Each of a drone's four motors has a stacked magnetic core 4 mm long, and this is the single sheet it is stacked from. The core slides on a 6.16 mm tube with a flat 2.88 mm from the axis, which must set its angle. Around it turn twelve magnets, each spanning 22 degrees, on a 14.5 mm bore, with about 1 T in the air gap. Nine coils are wound on it, one to a tooth: 0.28 mm wire, 0.6 mm thick on each side, over 0.15 mm of insulation. At 50,000 rpm the field alternates at 5 kHz. The thinnest suitable sheet our supplier stocks is 0.35 mm. At 5,000 drones a year and eleven sheets a motor, that makes 220,000 sheets.

With 220,000 a year, a progressive die is the obvious tool. It punches the nine slots and the keyed bore, then blanks the outline. The steel is M270-35A at 0.35 mm. At 5 kHz a thinner sheet would lose less to eddy currents, but this is the thinnest we can get. Eleven sheets make 3.85 mm, and the bond between them fills the rest of the 4 mm.

The outside is 14 mm, for an air gap of 0.25 mm. A tooth is 1.5 mm wide. It gathers the flux of 2.8 mm of magnet face, so it runs near 1.9 T. A wider tooth has no room: with insulation and wire each coil is 3.0 mm wide, and at the yoke nine coils get 3.06 mm each.

Slot mouths of 1.2 mm let the wire in. The 6.2 mm bore has its flat 2.9 mm from the axis, 0.02 mm clear of the tube's.

The model, in build123d:

```python
"""Lamination."""

import math
from build123d import *

STATOR_D = 14
STATOR_BORE = 6.2
YOKE_D = 8
STATOR_FLAT = 2.9
TEETH = 9
TOOTH_W = 1.5
SHOE_T = 0.6
SLOT_MOUTH = 1.2
SHEET_T = 0.35


def closed(runs):
    """The face inside runs of one point (a corner) or three (an arc), joined by straight lines."""
    edges = []
    for run, following in zip(runs, runs[1:] + runs[:1]):
        if len(run) == 3:
            edges.append(Edge.make_three_point_arc(*run))
        if (following[0] - run[-1]).length > 1e-6:
            edges.append(Edge.make_line(run[-1], following[0]))
    return Face(Wire(edges))


def outline(corners):
    """The face inside corners (u, v) or (u, v, radius)."""
    if sum(a[0] * b[1] - a[1] * b[0] for a, b in zip(corners, corners[1:] + corners[:1])) < 0:
        corners = corners[::-1]
    points, runs = [Vector(*c[:2]) for c in corners], []
    for k, (p, corner) in enumerate(zip(points, corners)):
        if len(corner) < 3:
            runs.append((p,))
            continue
        a, b = (points[k - 1] - p).normalized(), (points[(k + 1) % len(points)] - p).normalized()
        half, r = math.radians(a.get_angle(b)) / 2, corner[2]
        runs.append((p + a * (r / math.tan(half)), p + (a + b).normalized() * (r / math.sin(half) - r), p + b * (r / math.tan(half))))
    return closed(runs)


def oblong(u, v):
    """The rectangle between two values of u and two of v."""
    return outline([(u[0], v[0]), (u[1], v[0]), (u[1], v[1]), (u[0], v[1])])


def lamination_plan():
    """Nine teeth with pole shoes on a yoke, and a flat in its bore."""
    with BuildSketch() as sheet:
        Circle(STATOR_D / 2)
        Circle(STATOR_D / 2 - SHOE_T, mode=Mode.SUBTRACT)
        with PolarLocations(STATOR_D / 2, TEETH, start_angle=180 / TEETH):
            Rectangle(3, SLOT_MOUTH, mode=Mode.SUBTRACT)
        with PolarLocations((YOKE_D + STATOR_D) / 4 - 0.3, TEETH):
            Rectangle((STATOR_D - YOKE_D) / 2, TOOTH_W)
        Circle(YOKE_D / 2)
        Circle(STATOR_BORE / 2, mode=Mode.SUBTRACT)
        add(oblong((STATOR_FLAT, STATOR_BORE / 2 + 0.2), (-1.5, 1.5)))
    return sheet.sketch


with BuildPart() as sheet:
    extrude(lamination_plan(), amount=SHEET_T)

result = sheet.part
```
